The foot of a bench microscope holds the specimen over a lamp and carries the column. Millimetres from the optical axis at bench height: x right, y back, z up.
- Glass stage plate 84 x 5, top at z 35; pressed at the back, it tips up. A spring screwed at (-54, 0, 15) holds its left edge.
- 42 mm light way, sealed by 45 x 2 glass; spills drain to the bench.
- Lever: M4 pivot at (80, 24, 18.4); its 9 x 6 grip, at z 17.3, swings 30 degrees forward through the right side, between stops.
- Column: M4 screws at x ±27, y 161 and 184; it brings 56 N and, about y 145, 7,200 N mm forward. Its slide, 28 wide, y 146 to 167, dips to z 29.
- Floor plate: M3 screws at (0, -62), (±68, 130); 3 mm feet at (±60, -40), (±72, 174).
- At most 240 wide; 2,500 a year.

Stage, lamp seal and column seat all meet here, so at 2,500 a year one A380 die casting does the work: a shell open below, 200 mm wide, with walls of about 3 mm at the foot.

The stage recess is 84.4 mm across. Behind y = 28 its floor drops 1.4 mm, so pressing the plate's back edge lifts the front by 1.4 x 70 / 14 = 7 mm. The window's ledge lies 2.3 mm lower, which keeps the glass 0.3 mm clear of the plate.

Spills leave at the left through a walled shaft that crosses the lamp space; the spring's boss hangs inside it. The ends of the lever's slot are its stops. Two ribs 22 mm deep run back under the column and take its moment. Posts stand over the feet, so the floor plate isn't bent.

A large spill can still get in at the slide's opening or the lever's slot.

The part in CadQuery (millimetres):

```python
"""Base."""

from math import cos, radians, sin, sqrt, tan
import cadquery as cq

SIDES = (1, -1)  # right, left
PITCH = {3: 0.5, 4: 0.7}
DRAFT = 1.5
WALL = 3

FOOT, STAGE, PLATE_D, PLATE_T, APERTURE, FLOOR_T = 3, 35, 84, 5, 42, 1.21
BASE_ROWS = [(FOOT, -97, 100, 213), (8, -96, 99.5, 212.5), (26, -81, 97, 211), (STAGE, -72, 84, 205)]  # height, front, half width, back
BASE_ROOM = [(FOOT, -94, 97, 210), (7, -93, 96.5, 209.5), (24.5, -78.5, 94, 208), (STAGE - WALL, -71, 83, 203)]
FEET = [(s * x, y, FOOT + FLOOR_T) for s in SIDES for x, y in ((60, -40), (72, 174))]
FLOOR_SCREWS = [(x, y, FOOT + FLOOR_T) for x, y in ((0, -62), (68, 130), (-68, 130))]
GLASS_D = 45
WINDOW_Z = STAGE - PLATE_T - 2.3
DRAIN = (-60, -40.2, -6, 6)
CLIP = (-54, 0, 15)  # stage spring
LEVER_AT, LEVER_T, LEVER_SWING, TIP_W = (80, 24, 18.4), 2.28, 30, 9
COLUMN_Y = 145
COLUMN_SCREWS = [(s * 27, y, STAGE - WALL) for s in SIDES for y in (161, 184)]

TAPPED = [*[(p, 3, 7) for p in (*FLOOR_SCREWS, CLIP)], (LEVER_AT, 4, 8.5)]  # place, diameter, depth
PLAIN = [(p, 4.5, 4) for p in COLUMN_SCREWS]


def prism(x0, x1, y0, y1, z, height, taper, radius=0):
    """A rectangle, raised from z and narrowing by the taper."""
    plan = cq.Sketch().rect(abs(x1 - x0), abs(y1 - y0))
    if radius:
        plan = plan.vertices().fillet(radius)
    return (
        cq.Workplane("XY", origin=((x0 + x1) / 2, (y0 + y1) / 2, z))
        .placeSketch(plan)
        .extrude(height, taper=taper)
    )


def turned(points):
    """A profile of (diameter, z), revolved about z."""
    return (
        cq.Workplane("XZ")
        .polyline([(d / 2, z) for d, z in points])
        .close()
        .revolve(360, (0, 0, 0), (0, 1, 0))
    )


def peg(d, z0, z1, taper=0):
    """Round, d across at z0, narrowing toward z1."""
    return turned([(d, z0), (d - 2 * abs(z1 - z0) * tan(radians(taper)), z1), (0, z1), (0, z0)])


def hole_form(place, d, depth, tap=False):
    """It ends in the drill's point; under a thread the core hole runs on for three pitches."""
    pitch = PITCH[d] if tap else 0
    core = [(d - pitch, depth), (d - pitch, depth + 3 * pitch)] if tap else []
    tip = depth + 3 * pitch + 0.3 * (d - pitch)
    return turned([(d, -0.6), (d, depth), *core, (0, tip), (0, -0.6)]).translate(place)


def base_plan(z, nose, half, back):
    corner = nose + half + 6 - sqrt((half + 6) ** 2 - half**2)
    outline = (
        cq.Workplane("XY", origin=(0, 0, z))
        .moveTo(-half, corner)
        .threePointArc((0, nose), (half, corner))
        .lineTo(half - 3, back - 26)
        .threePointArc((0, back), (3 - half, back - 26))
        .close()
        .val()
    )
    face = cq.Face.makeFromWires(outline)
    return face.fillet2D(18, face.Vertices()).outerWire()


def base_form(rows):
    return cq.Workplane(obj=cq.Solid.makeLoft([base_plan(*row) for row in rows], True))


def lever_slot():
    """Its two ends stop the darkfield lever."""
    a = radians(LEVER_SWING)
    edge = [(x * cos(a) - TIP_W / 2 * sin(a), -x * sin(a) - TIP_W / 2 * cos(a)) for x in (12, 80)]
    x, y, z = LEVER_AT
    return (
        cq.Workplane("XY", origin=(x, y, z - 3.5 - LEVER_T / 2))
        .polyline([(8, TIP_W / 2), *edge, (edge[1][0], TIP_W / 2)])
        .close()
        .extrude(7)
    )


def drain(wall, taper):
    x0, x1, y0, y1 = DRAIN
    return prism(x0 - wall, x1 + wall, y0 - wall, y1 + wall, FOOT, STAGE - WALL - FOOT, taper, 1 + wall)


def cast_base():
    ceiling = STAGE - WALL

    room = base_form(BASE_ROOM).cut(prism(-110, 110, 71.5, 74.5, ceiling, -14, DRAFT))  # ribs under the column
    for s in SIDES:
        room = room.cut(prism(s * 36, s * 39.2, 71.5, 220, ceiling, -22, DRAFT))

    base = (
        base_form(BASE_ROWS)
        .faces(">Z")
        .edges()
        .fillet(5)
        .cut(room)
        .union(peg(PLATE_D + 7, ceiling, ceiling - PLATE_T, DRAFT))
        .union(peg(GLASS_D + 5, ceiling - PLATE_T, WINDOW_Z - 2, DRAFT))
        .union(peg(9, LEVER_AT[2], ceiling + 0.5, -1).translate((LEVER_AT[0], LEVER_AT[1], 0)))
        .union(drain(1.6, -1))
        .cut(drain(0, 1))  # spills leave the recess past the stage spring and run through to the bench
    )
    for x, y, z in [*FEET, *[place for place, _, _ in TAPPED]]:
        base = base.union(peg(6.4, z, ceiling + 0.5, -1).translate((x, y, 0)))

    tip_up = peg(PLATE_D + 0.4, STAGE - PLATE_T, STAGE - PLATE_T - 1.4, DRAFT).intersect(
        cq.Workplane("XY", origin=(0, 39, 0)).box(100, 22, STAGE, centered=(True, True, False))
    )
    return (
        base.cut(peg(PLATE_D + 0.4, STAGE - PLATE_T, STAGE, -DRAFT))
        .cut(tip_up)  # pressed at the back, the plate tips up
        .cut(peg(APERTURE, WINDOW_Z - 2, STAGE, -3))
        .cut(peg(GLASS_D + 0.4, WINDOW_Z, STAGE, -DRAFT))  # a cemented window seals the lamp
        .cut(prism(-44.2, -41, -5, 5, STAGE, -4, 2))  # the stage spring comes up here
        .cut(prism(-15, 15, COLUMN_Y + 0.3, 184, STAGE, -4, 2))  # way for the slide and the lamp's wires
        .cut(lever_slot())
    )


body = cast_base()
for h in TAPPED:
    body = body.cut(hole_form(*h, tap=True))
for h in PLAIN:
    body = body.cut(hole_form(*h))

result = body
```
